The transformer tower draws its cooling air through a front that users pull off by hand for cleaning, with at most 50 N. It covers a case 130 × 432 mm and ends under a cap that reaches 30 mm forward of the steel front panel.

z runs from the floor, x from mid-width. The panel is 1.5 mm thick. It offers slots of 4.5 × 9 mm with outer edges at x ±55.05, z 46 and 386, and guide slots of 2.8 × 6.3 mm at x ±55.5, z 216. Fan guards and screws stand 5 mm out of it. IP20 applies.

A 32 mm square nameplate turns by 90° at z 168. Its 7.8 mm split post grips 10 mm behind the front face, over a 15.6 mm wave washer; a curved stop lug, 1.2 mm thick and 50° long between the centres of its round ends, at 10.5 mm radius, reaches 3 mm in. It stands above the post and swings to the +x side. Plan for 2000 a year, with little money for tools.

Grille, spring hooks and nameplate bearing in one piece call for a moulding. I choose PC-ABS V0: tough enough for hooks, and flame retardant on electrical gear. At 2000 a year the mould should need no slides, so each barb lies behind an outer slot, through which the steel can form it.

Sixteen slots, 5 mm wide at 7.6 mm pitch, keep fingers out. Their bars are only 2.6 mm wide, so they are 10 mm deep, and seven cross ribs, set back 6 mm, tie them.

Four hooks carry 0.9 mm barbs. With a 2.95 mm root and 22.2 mm of length, the strain is 1.5 × 2.95 × 0.9 / 22.2² = 0.8%, which suits repeated pulling. The pull itself must be tested. Two posts guide the bezel, so the hooks only hold.

A recess about 43 mm wide at the top has a lip for the fingers. The nameplate's eye is 8 mm, with a washer pocket and a quarter-turn slot for the lug.

The part in CadQuery (millimetres):

```python
"""Bezel."""

import math
import cadquery as cq

RIGHT = (1, 0, 0)
FRONT = (0, -1, 0)
REAR = (0, 1, 0)
WIDTH = 130
HEIGHT = 432
HALF = WIDTH / 2
MID = HEIGHT / 2
BEZEL_DEPTH = 30
SHEET = 1.5  # the steel front panel
BEZEL_WALL = 3
FACE_HALF = 62.5
FACE_LOW = 4
FACE_HIGH = 431
BEZEL_GAP = 0.5  # to the floor and to the cap, so that it slides off
BEZEL_EDGE_R = 1
CORNER_R = 0.8  # inside corners between walls
ROOT_R = 0.7  # roots of ribs and corners of slots
STEP_R = 0.4  # corners of low steps
DRAFT = 1
RIB_DRAFT = 0.6
SHUT_OFF = 3  # draft of the edges along which the mould's halves shut on each other
SLOT_COUNT = 16
SLOT_PITCH = 7.6
SLOT_W = 5
SLOT_LOW = 11.5
SLOT_HIGH = 421.5
SLOT_X = [(k + 0.5) * SLOT_PITCH for k in range(SLOT_COUNT // 2)]  # the right half
BAR_W = SLOT_PITCH - SLOT_W
BAR_DEPTH = 10
GRILLE = (2 * SLOT_X[-1] + SLOT_W, SLOT_HIGH - SLOT_LOW)
GRILLE_Z = (SLOT_LOW + SLOT_HIGH) / 2
GRILLE_RIM = BEZEL_WALL  # the wall that closes the slots' ends
RIB_COUNT = 7
RIB_FIRST = 63
RIB_PITCH = 56
RIB_Z = [RIB_FIRST + k * RIB_PITCH for k in range(RIB_COUNT)]
RIB_T = 2
RIB_SETBACK = 6
WEB_H = 8  # across the two outer slots, at half height
WEB_T = 1.8  # thin, against sink in the side walls
FINGER_Z = 445.5  # centre of the recess's arcs
FINGER_R = 25.5
FINGER_BAND_R = 36.5
FINGER_LIP = 2.5
FINGER_BEVEL = 0.5
TROUGH_R = FINGER_R + FINGER_LIP
TROUGH_MOUTH = 48.5  # between the trough's two upper edges, at the rear
HOOK_X = SLOT_X[-1] - SLOT_W / 2  # a hook's outer face runs on from the last bar's
HOOK_Z = (MID - 170, MID + 170)
HOOK_W = 8  # at its root
HOOK_BARB = 0.9
HOOK_PRELOAD = 0.15  # the barb's ramp stays bent aside so far, and by the panel's paint 0.2 more; it draws the rim to the panel
HOOK_TIP = (0.3, 1.4)  # its two corners, inward of the outer face
HOOK_GRIP_Y = BEZEL_DEPTH + SHEET - HOOK_PRELOAD
HOOK_TIP_Y = HOOK_GRIP_Y + 5
HOOK_GRIP_X = HOOK_X + HOOK_GRIP_Y * math.tan(math.radians(DRAFT))
HOOK_FACE = [(HOOK_X, 0), (HOOK_GRIP_X, HOOK_GRIP_Y), (HOOK_GRIP_X + HOOK_BARB, HOOK_GRIP_Y + HOOK_BARB)]
POST_X = SLOT_X[-1] - 1.5  # guide posts behind the two webs
POSTS = [(-POST_X, MID), (POST_X, MID)]
POST_SIZE = (2.5, 6)
POST_STAY = 1.5  # a rib ties each post to the side wall
POST_TIP_Y = HOOK_TIP_Y + 1
POST_LEAD_IN = 0.5
BADGE_Z = 168
BADGE_GAP = 0.3  # under its rim, so that the barbs click home
HUB = 29  # the bezel's box behind the badge
HUB_WALL = 2
HUB_POCKET = (28, HUB - 2 * HUB_WALL)
EYE_D = 8
EYE_WALL = 1.5
CATCH_R = 0.2  # on the eye's rear edge, where the badge's post catches
BADGE_WASHER = (15.6, 12.8, 0.2, 0.9)  # three-wave preload washer of a 625 bearing, at its working height; it stands 1.9 high when free
WASHER_POCKET = (16.6, BADGE_WASHER[3] - BADGE_GAP)  # in the hub
STOP_T = 1.2  # a curved lug, which bears 1 N m on end
STOP_ARC = 50
STOP_R = 10.5
STOP_PLAY = (0.3, 0.1)  # at its sides and at its ends
BADGE_TURN = 90  # for lying in a rack


def lean(length, angle=DRAFT):
    """How far a drafted face moves over that length."""
    return length * math.tan(math.radians(angle))


def sharp_edges(part, hollow=True):
    """The sharp edges in a piece's hollows, or else those that stand out."""
    body = part.val()
    normals = {}
    for face in body.Faces():
        for edge in face.Edges():
            normals.setdefault(edge, []).append(face.normalAt(edge.positionAt(0.5)).normalized())
    edges = []
    for edge, n in normals.items():
        if n[0].getAngle(n[-1]) > math.radians(3):
            probe = edge.positionAt(0.5) + (n[0] - n[-1]).normalized() * 0.05
            if body.isInside(probe) == hollow:
                edges.append(edge)
    return part.newObject(edges)


def bezel_shell(inset):
    """The bezel's outer body, or with an inset the room behind its walls."""
    slope = inset / BEZEL_DEPTH
    half = FACE_HALF + (HALF - FACE_HALF) * slope
    low = FACE_LOW * (1 - slope)
    face_mid = (low + FACE_HIGH) / 2
    return (
        cq.Workplane("XZ", origin=(0, inset, face_mid))
        .rect(2 * (half - inset), FACE_HIGH - low - 2 * inset)
        .workplane(offset=inset - BEZEL_DEPTH)
        .center(0, MID - face_mid)
        .rect(2 * (HALF - inset), HEIGHT - 2 * BEZEL_GAP - 2 * inset)
        .loft(ruled=True)
    )


def drafted(point, way, size, depth, angle=DRAFT):
    """A block that stands on the point and narrows along the way."""
    plane = cq.Plane(origin=point, xDir=RIGHT, normal=way)
    return cq.Workplane(plane).rect(*size).extrude(depth, taper=angle)


def cone(y, z, front_r, rear_r, depth):
    """A cone at x = 0 that runs from y to the rear."""
    return cq.Workplane(obj=cq.Solid.makeCone(front_r, rear_r, depth, cq.Vector(0, y, z), cq.Vector(*REAR)))


def bezel_slot(x):
    """The room of one slot: it stops at the finger recess's band and at the badge's hub, and the set-back ribs cross it."""
    crossings = [(z, RIB_T, BAR_DEPTH - RIB_SETBACK) for z in RIB_Z] + ([(MID, WEB_H, WEB_T)] if x == SLOT_X[-1] else [])
    slot = drafted((x, 0, GRILLE_Z), REAR, (SLOT_W, GRILLE[1]), BAR_DEPTH)
    slot = slot.cut(cone(0, FINGER_Z, FINGER_BAND_R, FINGER_BAND_R + lean(BAR_DEPTH), BAR_DEPTH))
    for z, height, depth in crossings:
        slot = slot.cut(drafted((x, BAR_DEPTH, z), FRONT, (SLOT_PITCH, height), depth))
    if x < HUB / 2:
        slot = slot.cut(drafted((x, BAR_DEPTH, BADGE_Z), FRONT, (SLOT_PITCH, HUB), BAR_DEPTH))
    slot = slot.edges("|X").filter(lambda e: RIB_SETBACK - 1 <= e.Center().y <= BAR_DEPTH - 1).fillet(ROOT_R)
    return sharp_edges(slot, hollow=False).filter(lambda e: 1 <= e.positionAt(0.5).y <= BAR_DEPTH - 1).fillet(ROOT_R)


def hook_outline():
    """A hook as seen from the side; the pin that forms its barb shuts along the tapered edges."""
    upper = [(0, HOOK_W), (BAR_DEPTH, HOOK_W), (BAR_DEPTH, HOOK_W / 2), (HOOK_TIP_Y, HOOK_W / 2 - lean(HOOK_TIP_Y - BAR_DEPTH, SHUT_OFF))]
    lower = [(y, -z) for y, z in reversed(upper)]
    return (
        cq.Workplane("YZ")
        .polyline(upper + lower)
        .close()
        .extrude(HALF)
        .edges("|X")
        .edges(cq.selectors.BoxSelector((0, BAR_DEPTH - 0.1, -HOOK_W / 2 - 0.1), (HALF, BAR_DEPTH + 0.1, HOOK_W / 2 + 0.1)))
        .fillet(CORNER_R)
    )


def bezel_hook():
    """A spring arm on the back of the last bar, at z = 0. Its barb lies behind the outer slot, so the mould needs no lifter."""
    tip = [(HOOK_X - inward, HOOK_TIP_Y) for inward in HOOK_TIP]
    root = [(HOOK_X - BAR_W - lean(BAR_DEPTH), BAR_DEPTH), (HOOK_X - BAR_W, 0)]
    return cq.Workplane("XY").polyline(HOOK_FACE + tip + root).close().extrude(HOOK_W, both=True).intersect(hook_outline())


def finger_room():
    """The hollow behind the lip that the finger pulls on."""
    trough = cone(BEZEL_WALL, FINGER_Z, TROUGH_R, TROUGH_R + lean(BEZEL_DEPTH), BEZEL_DEPTH)
    # flat cheeks, on which the mould shuts above the trough
    cheeks = drafted((0, BEZEL_WALL + BEZEL_DEPTH, FINGER_Z - TROUGH_R), FRONT, (TROUGH_MOUTH, 2 * TROUGH_R), BEZEL_DEPTH, SHUT_OFF)
    return trough.intersect(cheeks).edges("not >Y").fillet(CORNER_R)


def stop_slot():
    """A quarter turn for the badge's stop lug"""
    beyond = STOP_ARC / 2 - math.degrees((STOP_PLAY[0] - STOP_PLAY[1]) / STOP_R)
    first, middle, last = -beyond, BADGE_TURN / 2, BADGE_TURN + beyond
    inner = STOP_R - STOP_T / 2 - STOP_PLAY[0]
    outer = STOP_R + STOP_T / 2 + STOP_PLAY[0]

    def at(radius, angle):
        return (radius * math.cos(math.radians(angle)), radius * math.sin(math.radians(angle)))

    return (
        cq.Workplane("XZ", origin=(0, 0, BADGE_Z))
        .moveTo(*at(outer, first))
        .threePointArc(at(outer, middle), at(outer, last))
        .tangentArcPoint(at(inner, last), relative=False)
        .threePointArc(at(inner, middle), at(inner, first))
        .tangentArcPoint(at(outer, first), relative=False)
        .close()
        .extrude(-BEZEL_WALL)
    )


# behind the grille, and round its rim and the recess's curved floor
grille = drafted((0, 0, GRILLE_Z), REAR, (WIDTH, GRILLE[1] + 2 * GRILLE_RIM), BAR_DEPTH).cut(
    cone(0, FINGER_Z, FINGER_BAND_R - GRILLE_RIM, FINGER_BAND_R - GRILLE_RIM + lean(BAR_DEPTH), BAR_DEPTH)
)
room = (
    bezel_shell(BEZEL_WALL)
    .cut(grille)
    .cut(cone(0, FINGER_Z, TROUGH_R + BEZEL_WALL, TROUGH_R + BEZEL_WALL - lean(BEZEL_DEPTH), BEZEL_DEPTH))
)

# in the hub, round the badge's eye
pocket = (
    cq.Workplane("XZ", origin=(0, BAR_DEPTH, BADGE_Z))
    .sketch()
    .rect(*HUB_POCKET)
    .vertices()
    .fillet(2 * CORNER_R)
    .finalize()
    .extrude(BAR_DEPTH - BEZEL_WALL, taper=DRAFT)
    .cut(cone(0, BADGE_Z, EYE_D / 2 + EYE_WALL + lean(BAR_DEPTH), EYE_D / 2 + EYE_WALL, BAR_DEPTH))
    .edges("<Y")
    .fillet(ROOT_R)
)

stay_size = (2 * (HALF - POST_X), POST_STAY)
stay_depth = BEZEL_DEPTH - BEZEL_GAP - ROOT_R - BAR_DEPTH
stays = (
    drafted((-HALF, BAR_DEPTH, MID), REAR, stay_size, stay_depth, RIB_DRAFT)
    .union(drafted((HALF, BAR_DEPTH, MID), REAR, stay_size, stay_depth, RIB_DRAFT))
    .intersect(bezel_shell(BEZEL_WALL / 2))
)

bezel = bezel_shell(0).edges("not >Y").fillet(BEZEL_EDGE_R).cut(room)
bezel = sharp_edges(bezel).fillet(CORNER_R)
for x, z in POSTS:  # guide posts
    bezel = bezel.union(drafted((x, BAR_DEPTH, z), REAR, POST_SIZE, POST_TIP_Y - BAR_DEPTH, RIB_DRAFT))
bezel = bezel.edges(">Y").chamfer(POST_LEAD_IN).union(stays)
bezel = sharp_edges(bezel).fillet(ROOT_R)
bezel = (  # the badge's eye
    bezel.copyWorkplane(cq.Workplane("XZ", origin=(0, 0, BADGE_Z)))
    .pushPoints([(0, 0)])
    .cboreHole(EYE_D, WASHER_POCKET[0], WASHER_POCKET[1], BAR_DEPTH)
)
bezel = sharp_edges(bezel).fillet(STEP_R)
bezel = bezel.edges(cq.selectors.BoxSelector((-1, BAR_DEPTH - 0.1, BADGE_Z - 1), (1, BAR_DEPTH + 0.1, BADGE_Z + 1))).fillet(CATCH_R)
# the lip that the finger pulls on
bezel = bezel.cut(cone(0, FINGER_Z, FINGER_R + FINGER_BEVEL, FINGER_R - FINGER_BEVEL, BEZEL_WALL))
bezel = bezel.cut(finger_room()).cut(pocket).cut(stop_slot())
slots = cq.Workplane(obj=cq.Compound.makeCompound([solid for x in SLOT_X for solid in bezel_slot(x).solids().vals()]))
bezel = bezel.cut(slots).cut(slots.mirror("YZ"))
hook = bezel_hook()
for z in HOOK_Z:
    for turn in (0, 180):
        bezel = bezel.union(hook.rotate((0, 0, 0), (0, 1, 0), turn).translate((0, 0, z)))

result = bezel
```
